This link joins a robot's shoulder and elbow, 400 mm apart. x runs from the shoulder axis, z from the table.

- Shoulder reducer, from below: ring Ø142, end face z 176.5, M5 threads on Ø132 every 30°.
- Elbow reducer, from above: ring Ø110, end face z 194.5, twelve M4 threads on Ø102 from 15°.
- Elbow cap, from below at z 182: Ø91, spigot Ø72, four M3 on Ø83.
- Two fixed buffers, z 136 to 156, 95 from the shoulder, catch the link's underside at ±133.5°: 35 kN, once.
- A lug on the outer arm, 11 wide, from z 219 up, out to 82 from the elbow, must be caught at ±153°, at hand speed.
- Ø4 gauge pins, square to the link on its +y side, at radius 77 (shoulder) and 60.5 (elbow), set zero.

Otherwise stay between z 156 and 219. Peak torques are 216 N m at the shoulder, 98 at the elbow; tipping 120 N m. 400 a year.

The link must be stiff yet light. A block to mill it from would weigh 18 kg, so it is sand-cast in A356 and milled at the seats.

It is a shell from z 157 to 213, open downward, with 4 mm walls and a 5 mm roof, which thins to 2.9 mm where its long top edges are eased, the thinnest place that the metal must fill. Diagonal ribs, 3.5 at their edge, resist twist. End radii of 78 and 63 wrap the two rings.

Eight M5 screws from above use the shoulder ring's threads, leaving out those on the centre lines. At the elbow twelve M4 come from below through a 12.5 mm floor.

A peg 36 × 12, long side across the link, reaches down to z 143 for the buffers. Its mean shear is 35,000 / 401 = 87 MPa, to be proved by test. Two Ø15 bosses, 79 from the elbow and 17.5° either side of the middle, rise to z 224 and overlap the lug by 5 mm. Peg and bosses have R2 roots. The bosses would not survive a full-speed elbow blow.

CAD program (FreeCAD, mm):

```python
"""Inner link."""

import math

import FreeCAD as App
import Part
from FreeCAD import Vector


def circle_of(count, diameter, first=0.0, centre=(0, 0)):
    """Points evenly spaced on a bolt circle."""
    return [polar(diameter / 2, first + 360 * k / count, centre) for k in range(count)]


def polar(radius, angle, centre=(0, 0)):
    return centre[0] + radius * math.cos(math.radians(angle)), centre[1] + radius * math.sin(math.radians(angle))


def slope(angle):
    return math.tan(math.radians(angle))


INNER = 400
J2_RANGE = 150
PITCH = {3: 0.5, 4: 0.7, 5: 0.8, 6: 1.0, 8: 1.25}
CLEAR = {3: 3.4, 4: 4.5, 5: 5.5, 6: 6.6, 8: 9}
SPOT = {4: 7.5, 5: 9.5, 6: 11}  # counterbores for socket heads
WIDE_FIT = 0.12  # added to seats over 100, which are milled
LEAD = 0.5  # lead-in chamfers
BREAK = 0.4  # on the castings' cut edges that a hand meets
CAST_WALL, CAST_DRAFT, CAST_FILLET, STOCK = 4, 1.5, 3, 2.5
EDGE_R = 2  # the links' rounded edges
ZERO_PIN, ZERO_H, J1_ZERO_R, J2_ZERO_R = 4, 6, 77, 60.5  # slots that line up for a gauge pin when an arm joint is at zero
PEG_R, PEG_W, PEG_Z = 95, 12, 143  # the shoulder's stop peg
PEG_L = 36
STOP_FILLET = 2  # at the roots of the peg and the elbow's bosses, whose flanks are milled
J1_GEAR = dict(outer=142, spline_w=14, ring_w=24.4, flange_t=3.6, ring_holes=circle_of(12, 132))
J2_GEAR = dict(outer=110, spline_w=10, ring_w=20.7, flange_t=3.3, ring_holes=circle_of(12, 102, 15))
J1_SPLINE_Z = 134.5
J1_OUT_Z = J1_SPLINE_Z + J1_GEAR["spline_w"] + J1_GEAR["ring_w"] + J1_GEAR["flange_t"]
LINK_LOW, LINK_TOP, LINK_R = 157, 213, (78, 63)  # radii at the lower edge
LINK_BEVEL, BEVEL_RUN = (14, 4), (45, 75, 340, 375)  # the eased top edges: wide, deep; where they begin, are full, and run out
SHOULDER_SCREWS = [p for k, p in enumerate(J1_GEAR["ring_holes"]) if k % 3]
SHOULDER_SEAT = 193
LINK_CEILING, LINK_RIB, HUB_ROOM = 208, 3.5, 110
LINK_RIBS = [((70, 0), (PEG_R, 0)), ((PEG_R, 0), (160, 70)), ((160, 70), (262, -66)), ((262, -66), (352, 42))]
STOP_R, STOP_D, STOP_TOP, LUG_W = 79, 15, 224, 11  # the elbow's stop bosses, and the width of the outer link's lug that meets them
ELBOW_OVERRUN, STOP_PAD_W, STOP_PAD_Z = 3, 24, 199  # degrees from the range's end to the boss; a pad under each boss runs into the elbow's hub
STOP_ANGLE = J2_RANGE + ELBOW_OVERRUN + math.degrees(math.asin((STOP_D + LUG_W) / 2 / STOP_R))
STOPS = [polar(STOP_R, side * STOP_ANGLE, (INNER, 0)) for side in (-1, 1)]
J2_SPLINE_Z = 228.5
J2_OUT_Z = J2_SPLINE_Z - J2_GEAR["spline_w"] - J2_GEAR["ring_w"] - J2_GEAR["flange_t"]
ELBOW_ROOM, ELBOW_SEAT, CAP_BORE = 112, 182, 72  # under the elbow
CAP_CIRCLE = 83
CAP_SCREWS = circle_of(4, CAP_CIRCLE)
CAP_THREAD = 7


def side_point(radii, length, x, inset=0.0):
    """The point at x on a link's straight flank, or so far inside it."""
    lean = math.asin((radii[0] - radii[1]) / length)
    return x, (radii[0] - inset - x * math.sin(lean)) / math.cos(lean)


def shifted(points, dx, dy=0.0):
    return [(x + dx, y + dy) for x, y in points]


def disc(d, z0, z1, at=((0, 0),)):
    """Upright cylinders between two heights."""
    return [Part.makeCylinder(d / 2, abs(z1 - z0), Vector(x, y, min(z0, z1))) for x, y in at]


def drilled_depth(m, thread):
    return thread + 3 * PITCH[m]


def tapped(m, z, thread, at):
    """Blind tapped holes upward from the face at z; thread is their depth."""
    return disc(m, z, z + thread, at) + disc(m - PITCH[m], z, z + drilled_depth(m, thread), at)


def turned(outline, x=0.0):
    """An outline of (diameter, z) revolved about an upright axis."""
    points = [Vector(x + d / 2, 0, z) for d, z in outline]
    section = Part.Face(Part.makePolygon(points + points[:1]))
    return section.revolve(Vector(x, 0, 0), Vector(0, 0, 1), 360)


def seat(d, mouth, floor, x=0.0):
    """A bored seat with its lead-in."""
    way = math.copysign(LEAD, floor - mouth)
    return turned([(0, mouth), (d + 2 * LEAD, mouth), (d, mouth + way), (d, floor), (0, floor)], x)


def broken_mouths(d, mouth, way, at):
    """Breaks the edges of upright holes, which run that way from the mouth."""
    return post(d - 2 * BREAK, mouth + way * 2 * BREAK, mouth, at, 45)


def level(piece, z):
    """A piece's edges that lie flat at that height."""
    return [e for e in piece.Edges
            if abs(e.CenterOfMass.z - z) < 0.01 and all(abs(v.Z - z) < 0.01 for v in e.Vertexes)]


def centred(piece, points):
    """A piece's edges that have their centres at the points."""
    return [e for e in piece.Edges if any(e.CenterOfMass.distanceToPoint(p) < 0.01 for p in points)]


def link_outline(radii, length, z, inset=0.0):
    """Two round ends joined by their tangents."""
    r0, r1 = radii[0] - inset, radii[1] - inset
    angle = math.degrees(math.acos((r0 - r1) / length))
    a, b = Vector(*polar(r0, angle), z), Vector(*polar(r0, -angle), z)
    c, d = Vector(*polar(r1, -angle, (length, 0)), z), Vector(*polar(r1, angle, (length, 0)), z)
    rear = Part.Arc(a, Vector(-r0, 0, z), b)
    front = Part.Arc(c, Vector(length + r1, 0, z), d)
    return Part.Wire([g.toShape() for g in (rear, Part.LineSegment(b, c), front, Part.LineSegment(d, a))])


def slot_outline(start, end, width, z=0.0):
    """A slot between the centres of its round ends."""
    a, b = Vector(*start, z), Vector(*end, z)
    along = (b - a).normalize() * (width / 2)
    across = Vector(-along.y, along.x, 0)
    return Part.Wire([g.toShape() for g in (
        Part.LineSegment(a - across, b - across),
        Part.Arc(b - across, b + along, b + across),
        Part.LineSegment(b + across, a + across),
        Part.Arc(a + across, a - along, a - across),
    )])


def post(d, top, root, at, draft=CAST_DRAFT):
    """Drafted round bosses, d across at their free end."""
    height = abs(top - root)
    return [Part.makeCone(d / 2 + height * slope(draft), d / 2, height, Vector(x, y, root), Vector(0, 0, top - root))
            for x, y in at]


def zero_slot(radius, angle, z0, z1, centre=(0, 0)):
    """A round-bottomed slot in a rim, for the gauge pin."""
    outline = slot_outline(polar(radius, angle, centre), polar(radius + 2 * ZERO_PIN, angle, centre), ZERO_PIN, z0)
    return Part.Face(outline).extrude(Vector(0, 0, z1 - z0))


def peg_outline(z, stock=0.0):
    reach = (PEG_L - PEG_W) / 2
    return slot_outline((PEG_R, -reach), (PEG_R, reach), PEG_W + 2 * stock, z)


def link_pockets():
    """The pockets between the ribs, open downward."""
    corner = 6
    # The plan is drawn smaller by the corner radius, then grown to round its corners
    solid_areas = [
        Part.Wire(Part.makeCircle(LINK_R[0] + 1 + corner)),
        Part.Wire(Part.makeCircle(LINK_R[1] + 1 + corner, Vector(INNER, 0, 0))),
        peg_outline(0, STOCK + 0.5 + corner),
    ]
    solid_areas += [slot_outline(a, b, LINK_RIB + 2 * corner) for a, b in LINK_RIBS]
    plan = Part.Face(link_outline(LINK_R, INNER, 0, CAST_WALL + corner)).cut([Part.Face(w) for w in solid_areas])

    pad_h = LINK_TOP - STOP_PAD_Z
    pads = []
    for x, y in STOPS:
        ends = (x, y), (x + STOP_PAD_W, y)
        pads.append(Part.makeLoft([
            slot_outline(*ends, STOP_PAD_W, STOP_PAD_Z),
            slot_outline(*ends, STOP_PAD_W + 2 * pad_h * slope(15), LINK_TOP),
        ], True, True))

    pockets = []
    for face in plan.Faces:
        mouth = face.makeOffset2D(corner).Wires[0]
        ceiling = face.makeOffset2D(corner - (LINK_CEILING - LINK_LOW) * slope(CAST_DRAFT)).Wires[0]
        pocket = Part.makeLoft([
            mouth.translated(Vector(0, 0, LINK_LOW)),
            ceiling.translated(Vector(0, 0, LINK_CEILING)),
        ], True, True)
        pocket = pocket.makeFillet(CAST_FILLET + 1, level(pocket, LINK_CEILING))
        pockets.append(pocket.cut(pads))
    return pockets


def inner_link_body():
    """The ribbed shell, without its stops and the seats of its two joints."""
    high, (wide, deep) = LINK_TOP - LINK_LOW, LINK_BEVEL
    inset = high * slope(CAST_DRAFT)
    body = Part.makeLoft([
        link_outline(LINK_R, INNER, LINK_LOW),
        link_outline(LINK_R, INNER, LINK_TOP, inset),
    ], True, True)
    body = body.makeFillet(EDGE_R, level(body, LINK_TOP))
    for side in (-1, 1):
        sections = []
        for x, lift in zip(BEVEL_RUN, (deep + 1, 0, 0, deep + 1)):
            y, z = side_point(LINK_R, INNER, x, inset)[1], LINK_TOP + lift
            points = [
                Vector(x, side * (y - 1.5 * wide), z + deep / 2),
                Vector(x, side * (y + wide / 2), z - 1.5 * deep),
                Vector(x, side * (y + wide / 2), z + deep / 2),
            ]
            sections.append(Part.makePolygon(points + points[:1]))
        body = body.cut(Part.makeLoft(sections, True, True))
    for pocket in link_pockets():
        body = body.cut(pocket)
    body = body.cut(post(HUB_ROOM, LINK_CEILING, LINK_LOW, [(0, 0)]))
    return body.removeSplitter()


link = inner_link_body()
link = link.makeChamfer(BREAK, level(link, LINK_LOW))

peg = peg_outline(LINK_LOW)
link = link.fuse(Part.Face(peg).extrude(Vector(0, 0, PEG_Z - LINK_LOW))).removeSplitter()
link = link.makeFillet(STOP_FILLET, centred(link, [e.CenterOfMass for e in peg.Edges]))

link = link.fuse(disc(STOP_D, LINK_TOP, STOP_TOP, STOPS)).removeSplitter()
link = link.makeFillet(STOP_FILLET, centred(link, [Vector(x, y, LINK_TOP) for x, y in STOPS]))
link = link.makeChamfer(BREAK, level(link, PEG_Z) + level(link, STOP_TOP))

# Shoulder
link = link.cut(seat(J1_GEAR["outer"] + WIDE_FIT, LINK_LOW, J1_OUT_Z))
link = link.cut(disc(CLEAR[5], J1_OUT_Z, LINK_TOP, SHOULDER_SCREWS))
link = link.cut(disc(SPOT[5], SHOULDER_SEAT, LINK_TOP, SHOULDER_SCREWS))
link = link.cut(broken_mouths(SPOT[5], LINK_TOP, -1, SHOULDER_SCREWS))

# Elbow
link = link.cut(seat(J2_GEAR["outer"] + WIDE_FIT, LINK_TOP, J2_OUT_Z, INNER))
link = link.cut(seat(ELBOW_ROOM, LINK_LOW, ELBOW_SEAT, INNER))
link = link.cut(seat(CAP_BORE, ELBOW_SEAT, J2_OUT_Z, INNER))
link = link.cut(disc(CLEAR[4], ELBOW_SEAT, J2_OUT_Z, shifted(J2_GEAR["ring_holes"], INNER)))
link = link.cut(tapped(3, ELBOW_SEAT, CAP_THREAD, shifted(CAP_SCREWS, INNER)))

link = link.cut(zero_slot(J1_ZERO_R, 90, LINK_LOW, LINK_LOW + ZERO_H))
link = link.cut(zero_slot(J2_ZERO_R, 90, LINK_TOP - ZERO_H, LINK_TOP, (INNER, 0)))

result = link.removeSplitter()
Part.show(result)
```
